Two steel oil lines run down between the upright head plates of a bending machine, and a bought twin pipe clamp has to be held there at two heights.

Requirements:
- Carry one clamp, 30 mm high and 43 mm long, on a flat seat square to the plates. Its single M8 x 40 bolt passes through 29 mm of clamp and cover.
- Measured from the front plate's inner face, the bolt lies at 40 mm and the clamp reaches from 18.5 to 61.5 mm.
- The rear plate's face is at 63 mm. That plate is fitted later and must not touch this part.
- The front plate is weldable structural steel, and is stress relieved and machined after welding.
- Room: 20 mm behind the seat, 25 mm above and below the bolt.
- Loads: pressure pulses up to 150 bar in 8 mm tube, and the bolt's tightening torque.
- 300 pieces a year.

Only the front plate is there when this part goes on, so it has to be a short cantilever from that plate. I saw it from 30 x 10 mm flat bar in S235 and weld it on by one end before the stress relief.

The length is 61.5 mm. That backs the clamp to its very end and still leaves 1.5 mm to the rear plate. The 30 mm height matches the clamp, so it is squeezed evenly.

The bolt has 40 − 29 = 11 mm left below the clamp. A thread right through the 10 mm bar uses all of it, and the tip stands 1 mm proud. With the thread in the bar there is no nut to hold in a gap 63 mm wide. The hole lies 40 mm from the welded end, away from the heat.

The model, in CadQuery:

```python
"""Clamp bar. Flat bar on the front plate that carries a clamp of the oil lines"""

import cadquery as cq

SHEET = 2
COVER_Y = 16
PLATE_T = 25
FRONT_Y = COVER_Y + SHEET
REAR_Y = 106
ROOM_Y = FRONT_Y + PLATE_T
ROOM = REAR_Y - ROOM_Y
LINE_YS = (70, 96)
LINE_CLAMP_W = 30
CLAMP_BAR_T = 10
CLAMP_BAR_L = ROOM - 1.5

part = (
    cq.Workplane("YZ")
    .moveTo(CLAMP_BAR_L / 2, 0)
    .rect(CLAMP_BAR_L, LINE_CLAMP_W)
    .moveTo(sum(LINE_YS) / 2 - ROOM_Y, 0)
    .circle(8 / 2)
    .extrude(-CLAMP_BAR_T)
)

result = part
```
